This part links the push handle at one end of a camera dolly to its steering. It swings on an upright 25 mm pin between two chassis plates, whose facing sides are 135 and 235 mm above the ground. Flanged bushes, 28 mm outside with 1.5 mm flanges, line it. The lower plate is 10 thick and ends 40 mm outward from the pin. A steering lever lies under that plate with its top at 116, and takes four M10 screws at 57 and 83 outward, 13 to either side. The handle hinges on a 12 mm pin, 75 outward and 200 up, between eyes 51 mm apart. Raised, its two side tubes, 38 to either side of the middle, lean on the ends of a hardened 10 mm stop pin, which is fixed with retaining compound 54 outward and 219 up. A grip pushes with 200 N, 790 mm from the hinge. 40 a year.

The lever lies below the chassis and the pivot between its plates, so the hub needs an eye and a heel that steps down outside the plate's edge. The heel starts 45 mm from the pin and leaves 5 to the edge. Eye and heel in one milled block of 6061-T6 avoid a joint in the steering's load path.

The eye is 96.6 high: 100 less two flanges of 1.5 and 0.2 play at each end. The block is 50 wide, which leaves 0.5 beside each handle eye.

The stop pin stands only about 24 mm along the handle from the hinge, so a 200 N push becomes 200 × 790 / 24 = 6.6 kN. Spread over 10 x 50 mm of bore, that would be 13 MPa, but the handle's tubes press on the pin 13 mm outside each face, so the bore's mouths take the most. With 3.3 kN on each half of the bore, and the pressure falling in a straight line, they see 3300 / (10 × 25) × (1 + 6 × 25.5 / 25) = 94 MPa, about a third of the alloy's yield of 276. The lever's M10 threads are 18 deep. The rear corners are cut off by 12.5 mm. The cross holes are drilled in a jig.

CAD program (CadQuery, mm):

```python
"""Steering hub."""

import math
import cadquery as cq

HANDLE_LEAN = 16
DECK_Z = 250
DECK_T = 15
FLOOR_Z = 125
FLOOR_T = 10
ARM_R = 40
WALL_Z, WALL_H = FLOOR_Z + FLOOR_T, DECK_Z - DECK_T - FLOOR_Z - FLOOR_T
BUSH_FLANGE, SWIVEL_PLAY = 1.5, 0.2
LEVER_Z = 106
LEVER_T = 10
HUB_SCREWS = [(x, y) for x in (-13, 13) for y in (57, 83)]
HANDLE_OUT = 75
HANDLE_Z = 200
HANDLE_TUBE = 20
PITCH = {3: 0.5, 4: 0.7, 5: 0.8, 6: 1, 8: 1.25, 10: 1.5, 12: 1.75, 16: 2, 24: 3}


def tap(m, points, depth):
    """Blind threads, with the core drill's run-out under them."""
    thread = cq.Workplane("XY").pushPoints(points).circle(m / 2).extrude(depth)
    core = cq.Workplane("XY").pushPoints(points).circle(round(m - PITCH[m], 1) / 2).extrude(depth + 2.5 * PITCH[m])
    return thread.union(core)


def swivel(half, reach, lever_screws):
    """The eye between the chassis plates, and a heel that steps down outside the lower plate's edge. z = 0 is the heel's underside, 116 above the ground; y points outward from the pin."""
    heel = LEVER_Z + LEVER_T
    low = WALL_Z + BUSH_FLANGE + SWIVEL_PLAY - heel
    high = WALL_Z + WALL_H - BUSH_FLANGE - SWIVEL_PLAY - heel
    step, r = ARM_R + 5, 6.5
    return (
        cq.Workplane("YZ")
        .moveTo(-half, low)
        .lineTo(step - r, low)
        .tangentArcPoint((step, low - r), relative=False)
        .lineTo(step, 0)
        .lineTo(reach, 0)
        .lineTo(reach, high)
        .lineTo(-half, high)
        .close()
        .extrude(half, both=True)
        .edges("|Z and <Y")
        .chamfer(half / 2)
        .faces(">Z")
        .workplane(origin=(0, 0, high))
        .cskHole(28, 29, 90)
        .cut(tap(10, lever_screws, 18))
    )


def handle_stop():
    """y and z of the pin that the raised handle leans on."""
    lean = math.radians(HANDLE_LEAN)
    y, z = -HANDLE_TUBE / 2 - 5, 24
    return (
        HANDLE_OUT + y * math.cos(lean) - z * math.sin(lean),
        HANDLE_Z + y * math.sin(lean) + z * math.cos(lean),
    )


stop_y, stop_z = handle_stop()

hub = (
    swivel(25, HANDLE_OUT + 20, HUB_SCREWS)
    .faces("<X")
    .workplane(origin=(-25, HANDLE_OUT, HANDLE_Z - LEVER_Z - LEVER_T))
    .cskHole(12, 13, 90)
    .faces("<X")
    .workplane(origin=(-25, stop_y, stop_z - LEVER_Z - LEVER_T))
    .cskHole(10.05, 11.05, 90)
)

result = hub
```
